- Joins a drone's left rear arm tube to its chassis.
- Datum: centre of the sleeve's mouth; x along the arm into the body, z up.
- Tube: 18 mm outside, 16 mm inside, 20 mm deep in the sleeve. It has 1.3 mm vertical holes at x = 5.5 and 14.5, and a 3 mm notch at its end, top and bottom. Tapping screws, 1.7 × 6 mm, enter these holes from above and below. The tube must not turn or rattle.
- Chassis: its 1.2 mm wall crosses under the sleeve at about x = 26 to 27, in a round saddle of 10.9 mm radius that is cut clear from x = 17.5 to 29.3; then a seat at z = −6.5 with two spigots, 4.6 mm across and 3 mm high, at x = 33 and 43.5. A tie plate lies at z = 6.5, and 2.6 mm screws pass down through it into the spigots.
- The chassis' flank starts at x = 25.8, 8.5 mm to the outboard side, and runs at 28° to the arm.
- Motor leads leave upward behind the tube, with a plug 7.9 × 8.2 mm already fitted.
- Load: 30 N up or down, 210 mm outside the mouth.
- 30,000 a year.

The 30 N knock governs the root: 30 × 243 = 7,290 N mm at the first screw. The tongue there is 13 mm high and about 13.4 mm wide. With its holes taken out it keeps about 265 mm³, so ABS sees some 28 MPa against 42.

The sleeve is injection moulded, with a slide for the bore. A drafted bore alone would leave the tube loose, so it is 18.1 mm at the shoulder, and four undrafted crush ribs close it to 17.96 mm. A key below enters the tube's notch and stops it turning.

Screws in a 1 mm tube wall would strip. Raised pads above and below carry their thread, and the screw ends only pin the tube.

A window 9 mm wide opens the top behind the tube, so the plug passes before the tube is home. Two 4.8 mm sockets fit over the spigots. A finger 9 mm high and 2 mm thick runs along the chassis' flank.

The model, in FreeCAD:

```python
"""Left rear sleeve."""

import math
import FreeCAD as App
import Part
from FreeCAD import Vector

ARM_Z = 125  # the arms' axes above the floor
REAR_ROTOR = (-156, 144)  # on the left side
REAR_SWEEP = 28  # out from the centre line
REAR_REACH = 210  # rotor axis to the mouth of the root sleeve
WALL = 1.2  # mouldings
DRAFT = 1
SMALL_PILOT_D = 1.3
BIG_CLEAR_D = 2.8
TUBE_D, TUBE_WALL, TUBE_SEAT = 18, 1, 20
TUBE_PLAY, TUBE_END_PLAY = 0.1, 0.4  # at the end of a sleeve's drafted bore
TUBE_GRIP, CRUSH_RIB_R = 0.04, 0.6  # four crush ribs close the bore to this much less than the tube
TUBE_KEY_D = 2.8
TUBE_SCREWS = (5.5, 14.5)  # from the sleeve's mouth, above and below
SOCKET_D, LIP_D, LIP_L = 21.6, 23.6, 1.4
PAD_W, PAD_TOP = 5, 12.6  # raised seat of the tube screws
PAD_SLOT_W, PAD_SLOT_L, PAD_SLOT_FLOOR = 1.8, 5.6, 11.2
SIDE_RIB_W, SIDE_RIB_OUT = 2.6, 11.8
SLEEVE_L, SLEEVE_END = 29, 2.5
TONGUE_H, TONGUE_D, TONGUE_SCREWS = 13, 7, (33, 43.5)
REAR_TONGUE_W = 13.4
SPIGOT_D, SPIGOT_H, SPIGOT_PLAY = 4.6, 3, 0.2  # the chassis' bosses reach into the tongue
WIRE_WINDOW = (17.5, 9)  # where it starts, width; the plugs pass it before the tube is home
FINGER_END, FINGER_T, FINGER_H = 73, 2, 9  # the rear sleeves reach along the chassis to this x of the craft, which is about x = 40 of the sleeve
HIP_Y = 40.8
POD_PLACE = App.Placement(Vector(REAR_ROTOR[0], REAR_ROTOR[1], ARM_Z), App.Rotation(Vector(0, 0, 1), -REAR_SWEEP))
SLEEVE_PLACE = POD_PLACE * App.Placement(Vector(REAR_REACH, 0, 0), App.Rotation())


def both_sides(points):
    """A closed outline, counterclockwise, from its half on the +y side."""
    return [*((x, -y) for x, y in points), *reversed(points)]


def slope(degrees):
    return math.tan(math.radians(degrees))


def pins(spots, d, root, tip, draft):
    """Bosses or holes along z, d across at their tip and wider by the draft at their root."""
    way, high = Vector(0, 0, 1 if tip > root else -1), abs(tip - root)
    return [Part.makeCone(d / 2 + high * slope(draft), d / 2, high, Vector(x, y, root), way) for x, y in spots]


def holes(spots, d, mouth, floor):
    """Cored holes, d across at their mouth and narrower by the draft at their floor."""
    return pins(spots, d - 2 * abs(floor - mouth) * slope(0.6), mouth, floor, 0.6)


def bar(a, b, wide, root, tip, draft=0.6, round_ends=False):
    """A rib from a to b, as wide as given at its tip and thicker by the draft at its root."""
    along = (b - a).normalize()
    across = Vector(-along.y, along.x, 0)
    wires = []
    for level, more in ((root, abs(tip - root) * slope(draft)), (tip, 0)):
        half = wide / 2 + more
        reach = along * (half if round_ends else more)
        start, end, side = a + Vector(0, 0, level), b + Vector(0, 0, level), across * half
        if round_ends:
            wires.append(Part.Wire([
                Part.LineSegment(start - side, end - side).toShape(),
                Part.Arc(end - side, end + reach, end + side).toShape(),
                Part.LineSegment(end + side, start + side).toShape(),
                Part.Arc(start + side, start - reach, start - side).toShape()]))
        else:
            start, end = start - reach, end + reach
            wires.append(Part.makePolygon([start - side, end - side, end + side, start + side, start - side]))
    return Part.makeLoft(wires, True, True)


def prism(outline, start, end, taper):
    """A convex counterclockwise polygon, drawn out along z from start to end, where it is smaller by the taper."""
    inset = abs(end - start) * slope(taper)
    root = [Vector(x, y, start) for x, y in outline]
    tip = []
    for before, corner, after in zip(root[-1:] + root[:-1], root, root[1:] + root[:1]):
        u, v = (corner - before).normalize(), (after - corner).normalize()
        shift = Vector(-u.y - v.y, u.x + v.x, 0) * (inset / (1 + u.dot(v)))
        tip.append(corner + shift + Vector(0, 0, end - start))
    return Part.makeLoft([Part.makePolygon(points + points[:1]) for points in (root, tip)], True, True)


def box(u0, u1, v0, v1):
    return [(u0, v0), (u1, v0), (u1, v1), (u0, v1)]


def turned(profile):
    """A solid of revolution about x from (radius, place along the axis) corners."""
    points = [Vector(x, 0, r) for r, x in profile]
    return Part.Face(Part.makePolygon(points + points[:1])).revolve(Vector(0, 0, 0), Vector(1, 0, 0), 360)


def rounded_box(x, half_y, half_z, corner):
    """A rectangle with round corners, square to the x axis."""
    y, z = half_y - corner, half_z - corner
    centres = [Vector(x, y, z), Vector(x, -y, z), Vector(x, -y, -z), Vector(x, y, -z)]

    def on_corner(k, degrees):
        angle = math.radians(90 * k + degrees)
        return centres[k] + Vector(0, corner * math.cos(angle), corner * math.sin(angle))

    edges = []
    for k in range(4):
        edges.append(Part.Arc(on_corner(k, 0), on_corner(k, 45), on_corner(k, 90)).toShape())
        edges.append(Part.LineSegment(on_corner(k, 90), on_corner((k + 1) % 4, 0)).toShape())
    return Part.Wire(edges)


def pad_holes(places, side):
    """Pilots for two tube screws, and the slot between them. The pad carries their thread, and their ends pin the thin tube."""
    middle, half = sum(places) / 2, (PAD_SLOT_L - PAD_SLOT_W) / 2
    return [*holes([(x, 0) for x in places], SMALL_PILOT_D + 0.1, side * (PAD_TOP + 0.1), side * 7),
            bar(Vector(middle - half, 0, 0), Vector(middle + half, 0, 0), PAD_SLOT_W, side * 14, side * PAD_SLOT_FLOOR, DRAFT, round_ends=True)]


def tube_key(start, back, side):
    """A round nose at a seat's shoulder, which enters a notch of the tube."""
    return bar(Vector(start, 0, 0), Vector(back, 0, 0), TUBE_KEY_D, side * (TUBE_D / 2 + 0.5), side * (TUBE_D / 2 - TUBE_WALL + 0.15), round_ends=True)


def sleeve_bore(wide):
    """The tube's seat, the wire room behind it, and a pocket that cores the root of a tongue so wide."""
    seat, way, floor = (TUBE_D + TUBE_PLAY) / 2, TUBE_D / 2 - TUBE_WALL, SLEEVE_L - SLEEVE_END
    shoulder, half = TUBE_SEAT + TUBE_END_PLAY, wide / 2 - 1.4
    bore = turned([(0, 0), (seat + 0.6, 0), (seat + 0.18, 0.5), (seat, shoulder), (way + 0.1, shoulder), (way, floor), (0, floor)])
    end = TONGUE_SCREWS[0] - BIG_CLEAR_D / 2 - WALL
    inset = (end - floor) * slope(2)
    pocket = Part.makeLoft([rounded_box(floor, half, 1.8, 0.8),
                            rounded_box(end, half - inset, 1.8 - inset, 0.8 - inset)], True, True)
    return bore.fuse(pocket)


def crush_ribs():
    """They have no draft, and a pointed start that leads the tube in."""
    end = TUBE_SEAT + TUBE_END_PLAY + 0.2
    rib = turned([(0, 0.4), (CRUSH_RIB_R, 2.4), (CRUSH_RIB_R, end), (0, end)])
    rib.translate(Vector(0, 0, (TUBE_D - TUBE_GRIP) / 2 + CRUSH_RIB_R))
    return [rib.rotated(Vector(0, 0, 0), Vector(1, 0, 0), 45 + 90 * k) for k in range(4)]


def wire_window():
    start, wide = WIRE_WINDOW
    return prism(box(start - 0.6, SLEEVE_L + 2, -wide / 2 - 0.6, wide / 2 + 0.6), TONGUE_H / 2 + 12, TONGUE_H / 2, 3)


wide = REAR_TONGUE_W

first, second = TONGUE_SCREWS
tongue = both_sides([(SLEEVE_L - 1, wide / 2 + 0.4), (first, wide / 2 + 0.1), (second + 1.4, TONGUE_D / 2), (second + TONGUE_D / 2, 1.4)])
place = SLEEVE_PLACE.inverse()
ends = [place.multVec(Vector(x, HIP_Y + 0.1 + FINGER_T / 2, ARM_Z)) for x in (53, FINGER_END)]

piece = turned([(0, 0), (LIP_D / 2, 0), (LIP_D / 2, LIP_L), (SOCKET_D / 2, LIP_L + 0.8), (SOCKET_D / 2, SLEEVE_L - 0.3), (0, SLEEVE_L)])
for side in (1, -1):
    piece = piece.multiFuse([
        prism(box(1, 16, -SIDE_RIB_OUT, SIDE_RIB_OUT), 0, side * SIDE_RIB_W / 2, 10),
        bar(Vector(TUBE_SCREWS[0], 0, 0), Vector(TUBE_SCREWS[1], 0, 0), PAD_W, side * 9.6, side * PAD_TOP, 3, round_ends=True),
        prism(tongue, 0, side * TONGUE_H / 2, DRAFT),
        bar(*ends, FINGER_T - 0.2, 0, side * FINGER_H / 2, DRAFT)]).removeSplitter()
piece = piece.cut(sleeve_bore(wide)).cut(wire_window())
piece = piece.multiFuse([tube_key(TUBE_SEAT, TUBE_SEAT + 1, -1), *crush_ribs()]).removeSplitter()
for side in (1, -1):
    piece = piece.cut(pad_holes(TUBE_SCREWS, side))
    piece = piece.cut(pins([(x, 0) for x in TONGUE_SCREWS], BIG_CLEAR_D, side * TONGUE_H / 2, 0, 0.6))
    piece = piece.cut(pins([((first + second) / 2, 0)], wide / 5 + 0.5, side * TONGUE_H / 2, 0, 0.6))  # cores the tongue
piece = piece.cut(holes([(x, 0) for x in TONGUE_SCREWS], SPIGOT_D + SPIGOT_PLAY, -TONGUE_H / 2, SPIGOT_H + SPIGOT_PLAY - TONGUE_H / 2))

result = piece.removeSplitter()
Part.show(result)
```
